A robot's turret may turn 170° each way from straight ahead, and just past that a fixed stop on the aluminium base has to end a slow overrun, pushed by the drive's peak of 400 Nm, in a shop with powder and wash water. The base offers a pocket of 36.1 × 16.1 mm, 12 mm deep with 3.5 mm corners, reaching from 120 to 156 mm straight behind the turning axis, with two M6 threads in its floor at 137 and 149 mm; the turret's foot sweeps out to 118 mm. The turret's lug points the way the turret faces, is 14 mm wide, reaches out to 130 mm, and at its tip spans 19 to 32 mm above the pocket's floor; it must land on a bought bumper, 11 mm across and 5 mm thick with a 6 mm long M4 stud, on either side of the stop, and we build 300 robots a year.

The drive pushes with 400 Nm / 0.1255 m = 3.2 kN, 14 mm above the pocket's rim. That bends the block with 45 Nm. A section of 36 × 16 mm, less its two screw holes, sees about 31 MPa. C45 steel keeps a large reserve for a faster hit, which I can't put a limit on.

The block is milled, 34 mm high, and zinc plated against wash water. It fills the pocket with 0.05 mm of play a side, so the walls take the push and the M6 screws mainly hold it down. Their heads sit 7 mm deep, below the top.

One M4 thread runs right across at 125.5 mm from the axis and 26 mm up, where the lug lands. It takes both bumper studs, 12 mm of its 16 mm length. The lug then meets a bumper at (7 + 5 + 8) / 125.5, about 9° short of the half turn, so just past 170°.

The part in CadQuery (millimetres):

```python
"""Stop block."""

import cadquery as cq

CLEARANCE = {3: 3.4, 4: 4.5, 5: 5.5, 6: 6.6}
STOP_FROM = 120
STOP_TO = 156
STOP_W = 16
STOP_H = 34
STOP_CORNER = 3.5
STOP_SCREWS = (137, 149)
BUMPER_X = 125.5
BUMPER_Z = 26
STOP_SEAT = 27

# bumpers
bumper_hole = (
    cq.Workplane("XZ", origin=(-BUMPER_X, 0, BUMPER_Z))
    .circle(4 / 2)
    .extrude(STOP_W, both=True)
)

stop = (
    cq.Workplane("XY", origin=(-(STOP_FROM + STOP_TO) / 2, 0, 0))
    .rect(STOP_TO - STOP_FROM, STOP_W)
    .extrude(STOP_H)
    .edges("|Z")
    .fillet(STOP_CORNER)
    # screws and screw seats
    .faces(">Z")
    .workplane(origin=(0, 0, STOP_H))
    .pushPoints([(-x, 0) for x in STOP_SCREWS])
    .cboreHole(CLEARANCE[6], 10.5, STOP_H - STOP_SEAT)
    .cut(bumper_hole)
)

result = stop
```
